- Job: tie together the feet of a quadcopter's four arm sockets, and carry its electronics.
- Datum: the aircraft's centre; the nose is -y. The plate lies on a hull floor that is flat to 94 mm radius.
- Sockets stand on the four diagonals. Each has a 13.7 mm spigot of sintered nylon (PA12) at 80 mm radius, which can bear over 0.9 mm of height, and M3 screws at 86 mm along and 15.5 mm to either side.
- M4 screws for the camera mount pass on a 96 mm square. A board stack stands on a 45 mm square, M3.
- Two radios, 22 x 30 mm, need cooling at (±22, 63). Their 6.35 mm antenna threads pass at (±22, 85) and need a ground plane. A snap-in socket at (0, 76) needs a 19 x 7.3 mm opening, with a notch 4.2 mm wide and 1.3 mm deep in the middle of its rear edge.
- Keep clear: a receiver, 22 x 30 mm, at (-76, 0); vents at (66, 0), (66, ±14) and (0, -66); an 8 mm key path at (±40, ±67).
- A hard landing pulls left and right sockets apart with 550 N each.
- 60 a year.

The load lies in the plane of the plate, so thin sheet is enough, and the radios and antennas want metal. Laser-cut 6061-T6, 1.2 mm thick, gives both and needs no tooling.

Four arms, 42 mm wide, run out to the sockets. Each spigot sits in a 14 mm hole and bears at 550 / (13.7 × 0.9) = 45 MPa at most, which keeps the shear off the M3 screws. That is close to the strength of the spigot's nylon, about 48 MPa, so the spigot would give before the plate.

The landing pulls left from right, so each pair needs a tie. At the rear the plate is filled out to 93 mm radius, and this tail also holds radios, antennas and socket. In front a web reaches to y = -60, short of the vent. On the centreline it is 38 mm deep beside the 44 mm central hole: 550 / (38 × 1.2) = 12 MPa of tension. The pull acts 16 mm off its middle, so bending adds 30 MPa at the front edge. Beside the holes I estimate up to 114 MPa, against a yield of 240 MPa.

The sides stay open for the receiver and vents. Board standoffs are clinched into 4.2 mm holes, which are drilled to size after cutting.

CAD program (CadQuery, mm):

```python
"""Floor plate. Ties the feet of the arm sockets, and carries the board stack. Its tail cools the radios, grounds their antennas and holds the belly socket.
A landing pulls the left and right sockets apart: the tail ties the rear pair, and a web the front pair."""

import math
import cadquery as cq

ARM_BEARINGS = (-45, -135, 135, 45)
SHELL_WALL = 1
HULL_Z = 257
FLOOR_T, FLOOR_R, FLOOR_ARM = 1.2, 93, 42
FLOOR_WEB = 60  # the web between the front arms reaches so far ahead, past the centres of the sockets' spigots and short of the vent
FLOOR_Z = HULL_Z + SHELL_WALL
PILLAR_X = (66, 86)
PILLAR_Y = 15.5
FOOT_X = 80
FOOT_D = 14
M3_CLEAR = 3.4
M4_CLEAR = 4.5
CLINCH_HOLE = 4.2
SKID_X = 206
STRUT_Y, STRUT_R, STRUT_ANGLE = 67, 285, 57
STRUT_BEND_Z = 22
LOCK_ALONG = 29
KEY_HOLE = 8
STACK_SQUARE = 45
BELLY_Y = 76
BELLY_SIZE = (15.9, 6.9)
BELLY_CATCH, BELLY_ARM = (3, 1), (0.8, 1.4, 2.1)  # the catch for the plug's latch; a snap arm's back, face and barb, from the housing's end
RADIO_X = 22
ANTENNAS = [(RADIO_X, 85), (-RADIO_X, 85)]
ANTENNA_HOLE = 6.5
THUMB_SQUARE = 96


def polar(r, degrees):
    return r * math.cos(math.radians(degrees)), r * math.sin(math.radians(degrees))


def square(side):
    return [(x * side / 2, y * side / 2) for x, y in ((1, 1), (-1, 1), (-1, -1), (1, -1))]


def on_arms(points):
    """Points given along and across an arm, for all four arms, in plan."""
    turns = [polar(1, a) for a in ARM_BEARINGS]
    return [(x * c - y * s, x * s + y * c) for c, s in turns for x, y in points]


CENTRE = [(0, 0)]


def strut_top(x_side=1, y_side=1):
    """Where a strut's arc ends, and the way its straight end runs from there into the hull."""
    out, rise = polar(STRUT_R, STRUT_ANGLE)
    dz, dx = polar(1, STRUT_ANGLE)
    return cq.Vector(x_side * (SKID_X - STRUT_R + out), y_side * STRUT_Y, STRUT_BEND_Z + rise), cq.Vector(-x_side * dx, 0, dz)


def strut_lock(x_side=1, y_side=1):
    """Where a leg screw's axis meets the strut's, and the way from there out through the belly."""
    start, way = strut_top(x_side, y_side)
    return start + way * LOCK_ALONG, cq.Vector(-x_side * way.z, 0, -abs(way.x))


def key_holes(z):
    """Where the leg screws and their key pass a height."""
    locks = [strut_lock(x, y) for x, y in square(2)]
    return [(at + out * ((z - at.z) / out.z)).toTuple()[:2] for at, out in locks]


BELLY_HOLES = on_arms([(PILLAR_X[1], s * PILLAR_Y) for s in (1, -1)])

# the corners of the arms' ends, and where the arms' sides meet
half = FLOOR_ARM / 2
end = math.sqrt(FLOOR_R**2 - half**2)
near, far = (end - half) / math.sqrt(2), (end + half) / math.sqrt(2)
notch = half * math.sqrt(2)
tip = FLOOR_R / math.sqrt(2)

plate = (
    cq.Workplane("XY")
    .moveTo(far, near)
    .threePointArc((0, FLOOR_R), (-far, near))
    .lineTo(-notch, 0)
    .lineTo(-far, -near)
    .threePointArc((-tip, -tip), (-near, -far))
    .lineTo(notch - FLOOR_WEB, -FLOOR_WEB)
    .lineTo(FLOOR_WEB - notch, -FLOOR_WEB)
    .lineTo(near, -far)
    .threePointArc((tip, -tip), (far, -near))
    .lineTo(notch, 0)
    .close()
    .extrude(FLOOR_T)
    .edges("|Z")
    .fillet(4)
)

socket = (
    cq.Workplane("XY")
    .box(BELLY_SIZE[0] + 2 * BELLY_ARM[1] + 0.3, BELLY_SIZE[1] + 0.4, FLOOR_T, centered=(True, True, False))
    .edges("|Z")
    .fillet(0.3)
    .translate((0, BELLY_Y, 0))
)
# the socket's catch passes here
catch = (
    cq.Workplane("XY")
    .box(BELLY_CATCH[0] + 1.2, 2 * BELLY_CATCH[1] + 1, FLOOR_T, centered=(True, True, False))
    .edges("|Z")
    .fillet(0.3)
    .translate((0, BELLY_Y + BELLY_SIZE[1] / 2, 0))
)
plate = plate.cut(socket.union(catch))

for points, d in (
    (key_holes(FLOOR_Z + FLOOR_T / 2), KEY_HOLE),
    (on_arms([(FOOT_X, 0)]), FOOT_D),
    (CENTRE, 44),
    (on_arms([(49, 0)]), 20),
    (ANTENNAS, ANTENNA_HOLE),
    (square(STACK_SQUARE), CLINCH_HOLE),
    (square(THUMB_SQUARE), M4_CLEAR),
    (BELLY_HOLES, M3_CLEAR),
):
    plate = plate.cut(cq.Workplane("XY").pushPoints(points).circle(d / 2).extrude(FLOOR_T))

result = plate
```
